- Sits on a small motor's shaft and drives a worm wheel, in a greased gearbox.
- Datum: the motor's face; distances run along the shaft.
- Motor shaft: 2.3 mm, knurled to 2.4 mm from 4 to 12 mm, where it ends. A boss on the motor reaches 2 mm. End play 0.4 mm.
- Wheel: acetal, 29 right-hand helical teeth, normal module 1, pitch radius 14.65 mm; its axis is at 17.4 mm and crosses 18.15 mm from the shaft. One worm turn moves it one tooth, 3.175 mm.
- Ball bearing at the far end: bore 3 mm, 3 mm wide, inner ring 4.3 mm outside; near face at 26.16 mm.
- Torque 14 N mm running, 29 N mm peak; thrust 17 and 35 N, in both directions; up to 9000 rpm.
- Needed: 100,000 a year.

Brass C360 runs well on acetal and cuts freely, so bore, thread and journal are turned in one chucking and stay true to each other at 9000 rpm.

The centre distance less the wheel's radius leaves a pitch diameter of 7 mm. With a lead of 3.175 mm that makes a lead angle of 8.2°. The thread is 12 mm long about the wheel's axis; the teeth touch only within about 3 mm either side of it, well clear of the chamfered ends.

The bore is reamed to 2.36 mm, so it slides over the plain shaft and grips the knurl by 0.04 mm. The hub round it is 4.4 mm, which leaves a 1 mm wall.

At the far end a 2.97 mm journal slips into the bearing. Its 4 mm shoulder meets the inner ring only. It starts at 26.0 mm, 0.16 mm short of the bearing and within the motor's end play, so the bearing takes the outward thrust.

The model, in build123d:

```python
"""Worm. One start, right hand; z = 0 is the motor's face."""

import math
from build123d import *

DRAFT = 0.6
SPUR_M = 0.8
PINION_TEETH = 13
GEAR_TEETH = 54
LEAD = 3.175
WHEEL_TEETH = 29
WORM_PITCH_D = 7
WORM_THINNING = 0.14
WORM_M, PRESSURE = LEAD / math.pi, 20
SPUR_CENTRES = SPUR_M * (PINION_TEETH + GEAR_TEETH) / 2
WHEEL_R = WORM_M * WHEEL_TEETH / 2
MOTOR_X = -38.5
WORM_MID = 17.4
PIN_X = MOTOR_X + WHEEL_R + WORM_PITCH_D / 2
PIN_Y = math.sqrt(SPUR_CENTRES**2 - PIN_X**2)
MOTOR_Y = PIN_Y - WORM_MID
WORM_ROOM_Y = 27
TIP_W = 3
TIP_FLANGE_T = 0.8
TIP_Y = WORM_ROOM_Y - TIP_FLANGE_T
EDGE = 0.4
WORM_START, WORM_HUB_D, WORM_L, WORM_CHAMFER, WORM_SHOULDER, JOURNAL_D = 3, 4.4, 12, 0.8, 4, 2.97
WORM_BORE, WORM_BORE_L, WORM_DRILL, WORM_DRILL_L = 2.36, 9.5, 2.25, 10.2  # reamed, and pressed on the motor's knurl
WORM_TIP_R, WORM_ROOT_R = WORM_PITCH_D / 2 + WORM_M, WORM_PITCH_D / 2 - 1.25 * WORM_M
JOURNAL_START = round(TIP_Y - MOTOR_Y - 0.2, 1)  # within the motor's end play, so that the tip bearing takes the thrust outward
WORM_END = JOURNAL_START + TIP_W + 0.6
CUT = Mode.SUBTRACT


def slope(height, angle=DRAFT):
    return abs(height) * math.tan(math.radians(angle))


def drill_point(d):
    return slope(d / 2, 31)


def section(*points):
    """A half section for a revolve about z: points are (radius, height)."""
    with BuildSketch(Plane.XZ) as half:
        with BuildLine():
            Polyline(*points, close=True)
        make_face()
    return half.sketch


def worm_gap(radius):
    """Width of the worm's groove at a radius."""
    return LEAD / 2 + WORM_THINNING + 2 * (radius - WORM_PITCH_D / 2) * math.tan(math.radians(PRESSURE))


start, end, hub, neck = WORM_MID - WORM_L / 2, WORM_MID + WORM_L / 2, WORM_HUB_D / 2, JOURNAL_D / 2
bore, reamed, drilled = WORM_BORE / 2, WORM_START + WORM_BORE_L, WORM_START + WORM_DRILL_L
with BuildPart() as turn:
    outer = WORM_TIP_R + 0.2
    with BuildSketch(Plane.XZ):
        with BuildLine():
            Polyline(*[(r, s * worm_gap(r) / 2) for r, s in ((WORM_ROOT_R, -1), (outer, -1), (outer, 1), (WORM_ROOT_R, 1))], close=True)
        make_face()
    sweep(path=Edge.make_helix(LEAD, LEAD, WORM_PITCH_D / 2), is_frenet=True)
with BuildPart() as worm:
    profile = [(bore + 0.2, WORM_START), (hub, WORM_START), (hub, start), (WORM_TIP_R, start + WORM_CHAMFER), (WORM_TIP_R, end - WORM_CHAMFER), (hub, end)]
    profile += [(WORM_SHOULDER / 2, end), (WORM_SHOULDER / 2, JOURNAL_START), (neck, JOURNAL_START), (neck, WORM_END - EDGE), (neck - EDGE, WORM_END), (0, WORM_END), (0, drilled + drill_point(WORM_DRILL))]
    profile += [(WORM_DRILL / 2, drilled), (WORM_DRILL / 2, reamed), (bore, reamed), (bore, WORM_START + 0.2)]
    revolve(section(*profile), Axis.Z)
    for k in range(-3, 3):
        add(Pos(0, 0, WORM_MID + k * LEAD) * turn.part, mode=CUT)

result = worm.part
```
